A ball screw runs in a pair of angular-contact bearings, and something has to hold their outer rings down in the bore. That is this part.

Measure heights from the bearings' upper face. The bore is 35 mm and its rim stands 3 mm above that face. The rim is 56 mm across and has four M4 threads on a 45 mm circle. It sits in a 56 mm bore of the housing, whose wall rises to 8 mm. The inner ring, 22.5 mm across, turns with the screw and must stay free. So must a 25 mm locknut, which begins 5 mm up. A pulley turns above 14 mm.

When the gripper opens against a ring's bore, the screw pushes up with 4 kN. The rings must be clamped without play. Oil film, no water. Yearly need: 120.

All 4 kN goes through the outer ring, so the cap must press on that ring and on nothing else. I turn it from C45.

A 34.9 mm spigot enters the 35 mm bore. It is 3.5 mm long where the bore is 3 mm deep, so the flange stays 0.5 mm clear of the rim and the screws' whole pull reaches the bearings.

The 30 mm bore leaves 2.5 mm round the locknut and stays well outside the inner ring. The flange is 54 mm across, which leaves 1 mm all round in the housing's bore, and 4 mm thick, with four 4.5 mm holes; the 7 mm screw heads lie fully on it. Each M4 carries 1 kN of the thrust. The heads end 11.5 mm above the bearings, 2.5 mm under the pulley.

The part in FreeCAD (millimetres):

```python
"""Bearing cap. z = 0 is the flange's underside, 3.5 mm above the bearings' upper face."""

import math
import FreeCAD as App
import Part
from FreeCAD import Vector


def polar(radius, angle):
    return radius * math.cos(math.radians(angle)), radius * math.sin(math.radians(angle))


def circle_of(radius, count, start=0):
    return [polar(radius, start + 360 * k / count) for k in range(count)]


CLEARANCE = {2: 2.4, 3: 3.4, 4: 4.5, 5: 5.5, 6: 6.6, 8: 9, 10: 11}
RING_EDGE = 0.3
BEARING_D = 35
BEARING_SHOULDER = 30
DRUM_PILOT = (56, 3)
CAP_D, CAP_T, CAP_SCREWS = 54, 4, circle_of(22.5, 4, 45)
CAP_GAP, CAP_SLIP = 0.5, 0.1  # the flange stays clear of the rim, so the spigot clamps the outer rings
CAP_SPIGOT = DRUM_PILOT[1] + CAP_GAP


def half_section(corners):
    """Half of a turned section on the XZ plane, from corners (radius, z) or (radius, z, chamfer)."""
    points = []
    for before, corner, after in zip(corners[-1:] + corners, corners, corners[1:] + corners[:1]):
        here = Vector(corner[0], 0, corner[1])
        if len(corner) > 2:
            for other in (before, after):
                way = (Vector(other[0], 0, other[1]) - here).normalize()
                points.append(here + way * corner[2])
        else:
            points.append(here)
    return Part.Face(Part.makePolygon(points + points[:1]))


bore, spigot = BEARING_SHOULDER / 2, BEARING_D / 2 - CAP_SLIP / 2
part = half_section([
    (bore, -CAP_SPIGOT, RING_EDGE), (spigot, -CAP_SPIGOT, RING_EDGE), (spigot, 0),
    (CAP_D / 2, 0, RING_EDGE), (CAP_D / 2, CAP_T, RING_EDGE), (bore, CAP_T, RING_EDGE),
]).revolve(Vector(0, 0, 0), Vector(0, 0, 1), 360)
part = part.cut([Part.makeCylinder(CLEARANCE[4] / 2, CAP_T, Vector(x, y, 0)) for x, y in CAP_SCREWS])

result = part
Part.show(result)
```
